- The floor on which a claw machine's prizes lie. It hides the case's floor tray and the openings in it.
- Datum: case centre, x right, y back; z = 0 on the tray, which carries the deck.
- Square posts fill the four corners outside ±193. Between them, glazing rubber begins at ±224.
- The claw's tips can fall to z = 47; the prize floor must lie at least 20 mm above that and below z = 90.
- Front left corner: a prize chute. A clear guard stands against the deck there, its outer faces at x = −46 and y = −50. It is held at z = 42.5 by 2.9 mm tapping screws: x −90 and −190 on one face, y −145 and −200 on the other.
- Load: 5 kg of soft toys, spread.
- It goes in from above. 600 a year.

This is a tray turned upside down: one 0.8 mm DC01 sheet, laser cut, with six skirts folded down. The skirts are its legs, so it needs no frame and is simply laid in. At 73.5 mm high the top stands 26 mm above the claw's lowest point.

The outline reaches ±222, 2 mm short of the rubber, and is cut back to ±192 beside the posts. The corners are left open, which keeps the folding simple.

The chute corner is left out, and the two skirts there do double duty. They carry the guard, with 2.3 mm pilots for its screws, and they stand close to the middle of the case. That cuts the free span beside and behind the chute from 444 to about 270 mm, which helps so thin a sheet to carry the toys.

It is powder coated, since players look straight at it.

The part in OpenSCAD (millimetres):

```openscad
// Deck. A tray turned over, with a corner left out for the chute; its top lies on z = 0.

$fn = 96;

// Directions in the plane, as turns from +x
LEFT = 180;
RIGHT = 0;
FRONT = -90;
BACK = 90;

THIN = 0.8;
SHEET = 1.5;
PILOT_SMALL = 2.3;
SHELL_TOP = 408;
CASE = 466;
POST = 40;
POST_IN = CASE / 2 - POST;
FLOOR_TOP = SHELL_TOP + SHEET;
DECK_HALF = 222;
DECK_TOP = 483;
NOTCH_X = -46;
NOTCH_Y = -50;
DECK_H = DECK_TOP - FLOOR_TOP;
GUARD_FIX_Z = 452;
GUARD_FIX_XS = [-90, -190];
GUARD_FIX_YS = [-145, -200];
eps = 0.01;

function arc(centre, r, from, to, steps = 24) =
    [for (i = [0:steps])
        let (a = from + (to - from) * i / steps)
        centre + r * [cos(a), sin(a)]];

// A square flange, bent down. edge: the middle of the line where the flat's outer face ends; height: outside.
module flange(edge, out, length, height, t) {
    translate(edge)
        rotate([0, 0, out])
            rotate([-90, 0, 0])
                linear_extrude(length, center = true)
                    polygon(concat(
                        [[-eps, 0]],
                        arc([0, 2 * t], 2 * t, -90, 0),
                        [[2 * t, height], [t, height]],
                        arc([0, 2 * t], t, 0, -90),
                        [[-eps, t]]
                    ));
}

// Cutters for holes along a horizontal axis that reach so far to each side of the points.
module holes(d, points, axis, reach = 6) {
    for (point = points)
        translate(point)
            rotate([0, 90, axis])
                cylinder(d = d, h = 2 * reach, center = true);
}

h = DECK_HALF - 2 * THIN;
p = POST_IN - 1;
nx = NOTCH_X + 2 * THIN;
ny = NOTCH_Y + 2 * THIN;

// Each skirt: start and end along the edge, the edge's line, the way out
skirts = [
    [nx, p, -h, FRONT],
    [-p, p, h, BACK],
    [-h, nx - 4, ny, FRONT],
    [-p, p, h, RIGHT],
    [ny, p, -h, LEFT],
    [-h, ny - DECK_H - 4, nx, LEFT]
];

difference() {
    union() {
        translate([0, 0, -THIN])
            linear_extrude(THIN)
                polygon([
                    [nx, -h], [p, -h], [p, -p], [h, -p], [h, p], [p, p],
                    [p, h], [-p, h], [-p, p], [-h, p], [-h, ny], [nx, ny]
                ]);

        for (s = skirts) {
            middle = (s[0] + s[1]) / 2;
            along_x = s[3] == FRONT || s[3] == BACK;
            flange(along_x ? [middle, s[2], 0] : [s[2], middle, 0],
                   s[3], s[1] - s[0] - 1, DECK_H, THIN);
        }
    }

    holes(PILOT_SMALL, [for (x = GUARD_FIX_XS) [x, NOTCH_Y, GUARD_FIX_Z - DECK_TOP]], BACK, 2);
    holes(PILOT_SMALL, [for (y = GUARD_FIX_YS) [NOTCH_X, y, GUARD_FIX_Z - DECK_TOP]], RIGHT, 2);
}
```
